- Floor of a radio-controlled toy car (0.33 kg); carries drives, electrics and body. In mm: x across, y rearward from the rear axle, z above ground.
- Deck and rear body stand at z 3.8. Their bosses take 2.2 × 6.5 screws from below: z 32 at (±18.2, -68), (±34.5, -51); z 37 at (±36.5, -36), (±38.6, 22.5).
- Gearbox feet: z 11 at (±31.2, -6.6), (±31.2, 20); z 21 at (±18.2, -45); z 26.5 at (±18.2, -25.5).
- Board: z 47.2 at (±31.8, 13.3).
- Cell Ø14.4 × 53 across, at y -21, z 11.2; plug beside it at y -31; lid below, M2 screw at (-33.5, -23.25).
- Slide switch 12.7 × 6.9 at (0, -60.4), face z 6.4; speaker Ø20 at (0, -1).
- Keep open: radius 12.3 at (0, -93.5); x ±25.7 to 31.9, y -88 to -62.
- Lift links land at x ±24.3, z 20; limit switches end at x ±20.8.
- 200,000 yearly.

Nearly everything in the car stands on this piece at its own height, so I mould plate, posts and battery bay as one, in ABS. The plate is 1.6 mm thick, with its underside 2.2 mm above the ground.

The body screws are only 6.5 mm long but must reach z 32 and 37. They go up inside hollow towers, about 7.9 mm across at the foot. The towers are bored from below and leave 1.6 mm under the boss, so each screw bites 4.9 mm. Gearboxes and board stand on slim posts, 4.4 mm across at the top, with pilot holes.

The bay opens downward and is closed above by 1.4 mm walls, which keep the cell apart from the electronics. A stop leaves 53.9 mm for the cell. A boss beside the bay takes a brass insert, because the lid's screw is used again and again.

Ribs take the landing links and keep the limit switches in place. The speaker lies in a ring over 19 sound holes. The towers' bores have 0.6° of draft.

The model, in CadQuery:

```python
"""Tray."""

import math
import cadquery as cq

WALL = 1.6  # of shells
CASE_WALL = 1.3  # of gearboxes
DRAFT = 1
RIB_DRAFT = 0.6
RIB_ROOT = WALL / 4
PILOT, PILOT_DEPTH, CLEAR, BOSS, COUNTERBORE = 1.8, 6, 2.5, 4.4, 4.9
CRANK = (-16.5, 47)  # output shaft of the lift
LINK_X = (22.8, 25.8)
FLOOR, TRAY_T = 3.8, 1.6  # top of the tray, on which deck and rear body stand
TRAY_PLAN = [
    (0, -113), (19, -113), (24.5, -108), (24.5, -104), (37, -104, 1), (37, -59), (42, -59, 1), (42, -15, 1), (33.8, -15),
    (33.8, 18), (42.8, 18, 1), (42.8, 26.4, 2), (30, 31.5, 10), (0, 33.5)
]
RUNNER_SLOT = [(25.7, -88), (31.9, -88), (31.9, -62), (25.7, -62)]
DECK_SCREWS = ((18.2, -68), (34.5, -51))
DECK_POST = 32
BODY_SCREWS, BODY_POST = ((36.5, -36), (38.6, 22.5)), 37
TOWER_D = 7.5
CELL_AT = (-21, 11.2)
BAY_X, BAY_Y, BAY_W, BAY_TOP, BAY_WALL, CELL_ROOM = (-28, 31), (-33.3, -13.2), 15.6, 18.6, 1.4, 53.9  # takes the longest cell, 53
LID_T = 1.4
LID_PLAY = 0.2
LID_SCREW_X = -33.5
LID_CUP_TOP = 6.2
LID_TAB_W = 8
INSERT_D = 3
INSERT_L = 4
RCY_MATED = 24
RCY_AT = (-18, -31, 7.3)
PLUG_ROOM_TOP = 11
LEAD_HOLE = (28.9, -17.2)
LEAD_HOLE_D = 2.2
POWER_SWITCH, POWER_SEAT, POWER_SLOT, POWER_PLAY, POWER_POCKET = (0, -60.4), 6.4, (9, 4), 0.15, 4.5  # the lever ends inside the tray
POWER_SIZE = (12.7, 6.9, 8)
SPEAKER_AT = (0, -1)
SPEAKER_D = 20
SPEAKER_H = 2.4
SPEAKER_TAB = (2, -7.4)
SOUND_HOLE, SOUND_RINGS = 1.6, ((0, 1), (3.4, 6), (6.8, 12))  # radius and count
CASTOR_AT = (0, -93.5)
CASTOR_ROOM = [(0, 0), (12.3, 0), (12.1, 5.8), (11, 7.9), (8.6, 9.5), (0, 9.5)]  # (r, z) of all that it sweeps
DRIVE_EARS = ((31.2, -6.6, 11), (31.2, 20, 11))
LIFT_X = 13.7
LIFT_EARS = ((18.2, -45, 21), (18.2, -25.5, 26.5))
CAM_R = 4
CAM_GAP = 0.4
LIMIT_SIZE = (12.8, 6.5, 5.8)
LIMIT_PLUNGER = -1.5
LIMIT_FREE = 7.2
LINK_REST_Y = -40.5
BOARD_Z = 47.2
BOARD_SCREW = (31.8, 13.3)


def group(solids):
    """Several solids on one stack."""
    return cq.Workplane("XY").newObject(solids)


def both(solid):
    return group([solid, solid.mirror("YZ")])


def pairs(places):
    return [(way * x, *rest) for x, *rest in places for way in (1, -1)]


def whole(half):
    """A symmetric outline from its half at +x."""
    return [*half, *((-x, *rest) for x, *rest in reversed(half) if x)]


def oblong(u0, u1, v0, v1, r=0):
    return [(u0, v0, r), (u1, v0, r), (u1, v1, r), (u0, v1, r)]


def about(at, long, wide, r=0):
    return oblong(at[0] - long / 2, at[0] + long / 2, at[1] - wide / 2, at[1] + wide / 2, r)


def inset(corners, by):
    """Corners (u, v, radius) moved inward, so that each side moves by `by`."""
    spots = [complex(*corner[:2]) for corner in corners]
    hand = math.copysign(1, sum((a.conjugate() * b).imag for a, b in zip(spots, spots[1:] + spots[:1])))
    moved = []
    for k, (spot, corner) in enumerate(zip(spots, corners)):
        before, after = (step / abs(step) for step in (spot - spots[k - 1], spots[(k + 1) % len(spots)] - spot))
        turn = after / before
        spot += 1j * hand * by * (before + after) / (1 + turn.real)
        radius = max(corner[2] - by * hand * math.copysign(1, turn.imag), 0.2) if corner[2:] and corner[2] else 0
        moved.append((spot.real, spot.imag, radius))
    return moved


def outline(z, corners, by=0):
    """A closed wire through corners (u, v) or (u, v, radius)."""
    corners = inset(corners, by)
    spots = [complex(u, v) for u, v, _ in corners]
    turns = []
    for k, (spot, (_, _, radius)) in enumerate(zip(spots, corners)):
        back, ahead = spots[k - 1] - spot, spots[(k + 1) % len(spots)] - spot
        ratio = ahead / back
        half = abs(math.atan2(ratio.imag, ratio.real)) / 2
        reach = min(radius / math.tan(half), 0.48 * abs(back), 0.48 * abs(ahead))
        back, ahead = back / abs(back), ahead / abs(ahead)
        turn = (
            [spot + back * reach, spot + (back + ahead) * reach / (2 + 2 * math.sin(half)), spot + ahead * reach]
            if reach > 0.001
            else [spot]
        )
        turns.append([(point.real, point.imag) for point in turn])
    path = cq.Workplane("XY", origin=(0, 0, z)).moveTo(*turns[0][0])
    for turn, following in zip(turns, turns[1:] + turns[:1]):
        if turn[1:]:
            path = path.threePointArc(turn[1], turn[2])
        path = path.lineTo(*following[0])
    return path.close().val()


def lean(height, draft):
    return abs(height) * math.tan(math.radians(draft))


def prism(z, corners, height, draft=0, by=0):
    """An outline drawn up or down from the level z; draft narrows it on the way."""
    if draft:
        return cq.Solid.makeLoft(
            [outline(z, corners, by), outline(z + height, corners, by + lean(height, draft))], True
        )
    return cq.Solid.extrudeLinear(outline(z, corners, by), [], cq.Vector(0, 0, height))


def post(z, at, d, height, draft=0):
    """A round boss or hole that starts with diameter d on the level z."""
    base, way = cq.Vector(at[0], at[1], z), cq.Vector(0, 0, math.copysign(1, height))
    if draft:
        return cq.Solid.makeCone(d / 2, d / 2 - lean(height, draft), abs(height), base, way)
    return cq.Solid.makeCylinder(d / 2, abs(height), base, way)


def pilot(z, at):
    """The hole for a tapping screw, from the level z down."""
    return post(z, at, PILOT, -PILOT_DEPTH, RIB_DRAFT)


def feet(body, places, z):
    """The round edges in which bosses at these places stand on the level z."""
    return body.edges("%CIRCLE").filter(
        lambda edge: any((edge.arcCenter() - cq.Vector(x, y, z)).Length < 0.01 for x, y, *_ in places)
    )


LIMIT_AT = (CRANK[0] - LIMIT_PLUNGER, CRANK[1] - CAM_R - CAM_GAP - LIMIT_FREE)

UNDERSIDE = FLOOR - TRAY_T
LID_Y = sum(BAY_Y) / 2
LID_SCREW = (LID_SCREW_X, LID_Y)
TOWERS = [*((at, DECK_POST) for at in pairs(DECK_SCREWS)), *((at, BODY_POST) for at in pairs(BODY_SCREWS))]


def bay(by=0):
    """The room of the cell and, beside it, those of its connector and of the lid's screw."""
    cup_r = TOWER_D / 2 + LID_PLAY
    rooms = (
        (oblong(*BAY_X, BAY_Y[1] - BAY_W, BAY_Y[1], 1), BAY_TOP), (oblong(*BAY_X, *BAY_Y, 1), PLUG_ROOM_TOP),
        (oblong(LID_SCREW_X - cup_r, BAY_X[0] + 3 + cup_r, LID_Y - cup_r, LID_Y + cup_r, cup_r), LID_CUP_TOP)
    )
    solids = [prism(UNDERSIDE, corners, top - UNDERSIDE - by, RIB_DRAFT, by) for corners, top in rooms]
    return [cq.Workplane(obj=solid).edges(">Z").fillet(BAY_WALL / 2 - by).val() for solid in solids[:2]] + solids[2:]


def lid_notch():
    return prism(UNDERSIDE, about((BAY_X[1], LID_Y), 2 * BAY_WALL + 0.2, LID_TAB_W + 2 * LID_PLAY), TRAY_T + LID_T + LID_PLAY)


def power_well():
    return prism(UNDERSIDE, about(POWER_SWITCH, *POWER_SIZE[:2]), POWER_SEAT - UNDERSIDE - 1.2)


def tower_bores():
    return [post(UNDERSIDE, at, COUNTERBORE + 0.5, top - WALL - UNDERSIDE, RIB_DRAFT) for at, top in TOWERS]


def post_bores():
    """Core out the feet of the posts."""
    bores = [(*BOARD_SCREW, 3, 8), *((x, y, 2.4, top - PILOT_DEPTH - 1 - UNDERSIDE) for x, y, top in LIFT_EARS)]
    return [post(UNDERSIDE, (x, y), d, deep, DRAFT) for x, y, d, deep in pairs(bores)]


ears = pairs([*LIFT_EARS, *DRIVE_EARS])
switch = about(POWER_SWITCH, POWER_SIZE[0] + POWER_PLAY, POWER_SIZE[1] + POWER_PLAY)
roof = BAY_TOP + BAY_WALL

tray = (
    cq.Workplane(obj=prism(UNDERSIDE, whole(TRAY_PLAN), TRAY_T))
    .cut(both(prism(0, RUNNER_SLOT, FLOOR)))
    .union(group(bay(-BAY_WALL)))
    .union(group([prism(FLOOR, switch, POWER_SEAT + POWER_POCKET - FLOOR, RIB_DRAFT, -BAY_WALL)]))  # the switch's pocket
)
floor = (
    tray.faces("|Z")
    .filter(lambda face: abs(face.Center().z - FLOOR) < 0.01)
    .sort(lambda face: face.Area())[-1]
    .val()
)
tray = tray.newObject(
    [edge for wire in floor.innerWires() if wire.BoundingBox().xlen > 10 for edge in wire.Edges()]
).fillet(BAY_WALL / 2)
tray = tray.edges(
    cq.selectors.NearestToPointSelector((sum(BAY_X) / 2, BAY_Y[1] - BAY_W - BAY_WALL, PLUG_ROOM_TOP + BAY_WALL))
).fillet(BAY_WALL / 2)

# towers for the body screws, and posts for board, gearboxes and lid
tray = (
    tray.union(group([post(FLOOR, at, TOWER_D + 0.4, top - FLOOR, RIB_DRAFT) for at, top in TOWERS]))
    .union(group([post(BOARD_Z, at, BOSS, FLOOR - BOARD_Z, -RIB_DRAFT) for at in pairs([BOARD_SCREW])]))
    .union(group([post(top, (x, y), BOSS, FLOOR - top, -RIB_DRAFT) for x, y, top in ears]))
)
tray = feet(tray, pairs([*DECK_SCREWS, BODY_SCREWS[0], LIFT_EARS[0]]), FLOOR).fillet(RIB_ROOT)
tray = tray.union(group([post(LID_CUP_TOP, LID_SCREW, 2 * INSERT_D + 0.2, INSERT_L + 2.6, RIB_DRAFT)]))

keeper = LIFT_X + CASE_WALL + LIMIT_SIZE[2] + 0.2  # ribs that keep the limit switches on their pegs
tray = tray.union(
    both(
        prism(
            LIMIT_AT[1] + 1, oblong(keeper, keeper + 1.1, LIMIT_AT[0] - 5, LIMIT_AT[0] - 0.5),
            BAY_TOP + 0.5 - LIMIT_AT[1] - 1, -RIB_DRAFT
        )
    )
)
# ribs on which the curved links come to rest in the car
tray = tray.union(
    both(
        prism(
            roof, oblong(sum(LINK_X) / 2 - 0.6, sum(LINK_X) / 2 + 0.6, LINK_REST_Y, CELL_AT[0] - BAY_W / 2 + 1.2),
            FLOOR - roof, -RIB_DRAFT
        )
    )
)
tray = tray.cut(
    cq.Workplane("XY", origin=(*CASTOR_AT, UNDERSIDE)).circle(CASTOR_ROOM[1][0]).extrude(TRAY_T)
)

# speaker's ring, open toward the bay, and its sound holes
ring_y = SPEAKER_AT[1] + SPEAKER_TAB[1]
ring = (
    cq.Workplane("XY", origin=(*SPEAKER_AT, FLOOR))
    .circle((SPEAKER_D + 2.2) / 2)
    .circle((SPEAKER_D + 0.1) / 2)
    .extrude(SPEAKER_H)
    .intersect(cq.Workplane("XY").box(40, 20 - ring_y, 10, centered=False).translate((-20, ring_y, 0)))
)
tray = tray.union(ring)
for radius, count in SOUND_RINGS:
    tray = tray.cut(
        cq.Workplane("XY", origin=(*SPEAKER_AT, UNDERSIDE))
        .polarArray(radius, 0, 360, count)
        .circle(SOUND_HOLE / 2)
        .extrude(TRAY_T)
    )

# all that is cored from below
tray = tray.cut(group([*bay(), lid_notch(), power_well(), *tower_bores(), *post_bores()]))
tab_seat = about((BAY_X[1] + BAY_WALL, LID_Y), 2 * BAY_WALL, LID_TAB_W + 2 * LID_PLAY)
tray = tray.cut(group([prism(FLOOR, tab_seat, 1)]))

# stop for the cell, and two ribs between which its connector lies
stop = BAY_X[0] + CELL_ROOM
tray = tray.union(group([prism(BAY_TOP + 0.5, oblong(stop, stop + 1.2, CELL_AT[0] - 4, CELL_AT[0] + 4), -3.4)]))
tray = tray.union(
    group([
        prism(PLUG_ROOM_TOP + 0.5, oblong(x, x + 1.2, BAY_Y[0] - 0.5, BAY_Y[1] - BAY_W - 0.2), -2.1)
        for x in (RCY_AT[0] - 1.4, RCY_AT[0] + RCY_MATED + 0.2)
    ])
)
tray = (
    tray.cut(
        group([
            prism(POWER_SEAT, switch, POWER_POCKET, -RIB_DRAFT),
            prism(0, about(POWER_SWITCH, *POWER_SLOT), POWER_SEAT),
            post(BAY_TOP, LEAD_HOLE, LEAD_HOLE_D, BAY_WALL)
        ])
    )
    .cut(group([post(top - WALL, at, CLEAR, WALL) for at, top in TOWERS]))
    .cut(group([pilot(top, (x, y)) for x, y, top in (*ears, *pairs([(*BOARD_SCREW, BOARD_Z)]))]))
    .cut(group([post(LID_CUP_TOP, LID_SCREW, INSERT_D - 0.04, INSERT_L + 1.2)]))
)

result = tray
```
